A drone stands on four carbon legs, and each needs a foot that protects the tube end and stops it skating on concrete.

The leg is a tube of 8 mm outside and 6 mm bore, leaning 10.5 degrees from vertical. Measured along the leg from the middle of the ground contact, its cut end is 3.5 mm up. The foot must stand flat although the leg leans.

A hard landing puts 119 N on one foot, with some sideways scuffing. It works outdoors on hard, level pads, in sun and dry weather. We need 200 a year, and one small, simple production tool is allowed for it.

Grip, sunlight and scuffing call for rubber, and EPDM stands weather well. At 200 a year a small two-part compression mould is worth having. It parts at the sole and opens along the leg, so the socket is drawn in that direction.

The outside is turned about the floor's normal rather than the leg, so the 18 mm sole lies flat. At 119 N it presses with about 0.5 MPa. The body narrows to 14 mm at the top, 7.5 up, which keeps it light. An 11 mm top would be too narrow: the slanted socket reaches 5.66 mm from the body's axis there and the rim would reach only 5.5, so on the side that the leg leans toward the wall would run out to nothing and tear. At 14 mm, 1.3 mm of wall is left. The side runs straight down to the sole and tapers by 14.9 degrees, more than the leg's lean of 10.5, so the foot draws along the leg.

The leg enters an 8.4 mm socket and rests on rubber that is 3.5 mm thick in the middle, and 2.8 to 4.3 under the tube's edge, because the sole slants across the leg. That socket is short, so a 10 mm peg, 5.8 tapering to 5.6, also goes up the tube's bore. It adds glue area, keeps the foot from tilting on the leg and plugs the tube against dirt. The tube's thin edge presses at about 5 MPa on the rubber, so feet should be inspected after hard landings.

The part in CadQuery (millimetres):

```python
"""Foot. Origin: middle of the sole; z runs up the leg."""

from math import cos, radians
import cadquery as cq

SOCKET_BORE, LEAD_IN = 8.4, 0.5  # leaves 0.2 for glue round the 8 mm tube; chamfer on the peg's tip
LEG_Z, LEG_SPLAY = 325, 10.5
LEG_FROM = 27
LEG_L = 300
FOOT_D, FOOT_H, FOOT_TOP_D = 18, 7.5, 14  # the top leaves 1.3 of wall beside the slanted socket
FOOT_PEG_D, FOOT_PEG_L = 5.8, 10
LEG_REACH = LEG_Z / cos(radians(LEG_SPLAY))  # along the leg, from the point that LEG_FROM is measured from to the floor

floor = LEG_REACH - LEG_FROM - LEG_L
socket = cq.Workplane("XY", origin=(0, 0, floor)).circle(SOCKET_BORE / 2).extrude(FOOT_H)
peg = (
    cq.Workplane("XZ", origin=(0, 0, floor))
    .polyline([(0, 0), (FOOT_PEG_D / 2, 0), (FOOT_PEG_D / 2 - 0.1, FOOT_PEG_L), (0, FOOT_PEG_L)])
    .close()
    .revolve(360, (0, 0), (0, 1))
)  # plugs the tube

foot = (
    cq.Workplane("XZ")
    .moveTo(FOOT_TOP_D / 2, FOOT_H)
    .lineTo(0, FOOT_H)
    .lineTo(0, 0)
    .lineTo(FOOT_D / 2, 0)
    .close()  # tapers by more than the leg leans, so that it draws along the leg
    .revolve(360, (0, 0), (0, 1))
    .rotate((0, 0, 0), (0, 1, 0), LEG_SPLAY)
    .cut(socket)
    .union(peg)
    .edges(">Z")
    .chamfer(LEAD_IN)
)

result = foot
```
